- A hatch under the middle of a low vehicle. It closes the opening through which the wheel drives come out, and carries the camera that reads codes on the floor.
- Datum: the point below the middle of the wheel axle, on the underside of the frame, 30 mm above the floor. Ground clearance under the hatch must stay at 25 mm.
- Frame: two side walls, 10 mm thick, centred 214 mm left and right. Their lower edges start 42 mm ahead of the axle, are open for 30 mm each side of it, and can be tapped elsewhere.
- Neighbouring floor edges: 44 mm behind the axle, fixed; 51 mm ahead, swinging up to 6.5 mm nearer.
- The axle lies 40 mm above the datum. On each side a round reducer housing, 94 mm across on the axle, begins 219 mm from the middle and reaches 7 mm below the frame's underside. The wheels turn from 226 mm outward.
- Camera: looks down at the datum point through a clear 50 mm; its bracket takes M4 screws 41 mm left and right.
- Debris may press up at the middle with 200 N.
- 500 a year.

Between frame and clearance there are exactly 5 mm, and the plate uses them all. The push in the middle shows why: 200 N over 428 mm bends it with 21 N m, just where the camera's opening leaves 29 mm of width. At 5 mm that is 177 MPa. At 3 mm it would be about 490 MPa, beyond the yield of S355.

The blank is laser-cut, 85 x 446 mm, and powder-coated. It stops 1 mm short of the fixed floor edge. At the front it ends 42 mm ahead of the axle, so the swinging edge stays 2.5 mm away.

The camera looks through a 56 mm hole, with an M4 thread on each side for its bracket. Two shallow notches, 52 mm long, clear the reducers: level with the plate's top the housing is 49.4 mm wide, which leaves 1.3 mm at each end. Notches of 50 mm would leave 0.3 mm, and coating and tolerances can use that up. Four countersunk M5 screws go up into the side walls, and their heads lie flush, so nothing hangs below the plate.

CAD program (CadQuery, mm):

```python
"""Belly plate. z = 0 is the floor, so the brief's datum lies at z = 30; +x points to the rear."""

import cadquery as cq

SIDES = (-1, 1)  # left, right
CLEAR = {3: 3.4, 4: 4.5, 5: 5.5, 6: 6.6, 8: 9}  # ISO 273 medium
SUNK_HEAD = 2.24  # ISO 10642 head over thread
CLEARANCE = 25
PAN_T = 5
PAN_REAR_X = 44
PLATE_10 = 10  # thickness of the side walls, here called cheeks
DRIVE_CHEEK_Y = 209
BELLY_X, BELLY_GAP, BELLY_SCREWS_X = -42, 1, (-35, 36)  # front edge of the hatch under the wheel servos, its seam and screws
FLOOR_WINDOW = 56
FLOOR_CAMERA_FEET = [(0, s * 41) for s in SIDES]


def level(z, s=1):
    return cq.Workplane(cq.Plane(origin=(0, 0, z), xDir=(1, 0, 0), normal=(0, 0, s)))


BELLY_SCREWS = [(x, s * (DRIVE_CHEEK_Y + PLATE_10 / 2)) for s in SIDES for x in BELLY_SCREWS_X]


def make_belly_plate():
    """Comes off from below with the floor camera, and lets the wheel drives out."""
    length = PAN_REAR_X - BELLY_GAP - BELLY_X
    hubs = (
        level(CLEARANCE)
        .pushPoints([(0, s * (DRIVE_CHEEK_Y + PLATE_10 + 9)) for s in SIDES])
        .rect(52, 20)
        .extrude(PAN_T)
        .edges("|Z")
        .fillet(2)
    )
    return (
        level(CLEARANCE)
        .center(BELLY_X + length / 2, 0)
        .rect(length, 2 * (DRIVE_CHEEK_Y + PLATE_10 + 4))
        .extrude(PAN_T)
        .edges("|Z")
        .fillet(3)
        .faces(">Z")
        .workplane(origin=(0, 0, 0))
        .hole(FLOOR_WINDOW)
        .pushPoints(FLOOR_CAMERA_FEET)
        .hole(4)
        .cut(hubs)  # clears the hub reducer
        .copyWorkplane(level(CLEARANCE, -1))
        .pushPoints(BELLY_SCREWS)
        .cskHole(CLEAR[5], SUNK_HEAD * 5, 90)
    )


result = make_belly_plate()
```
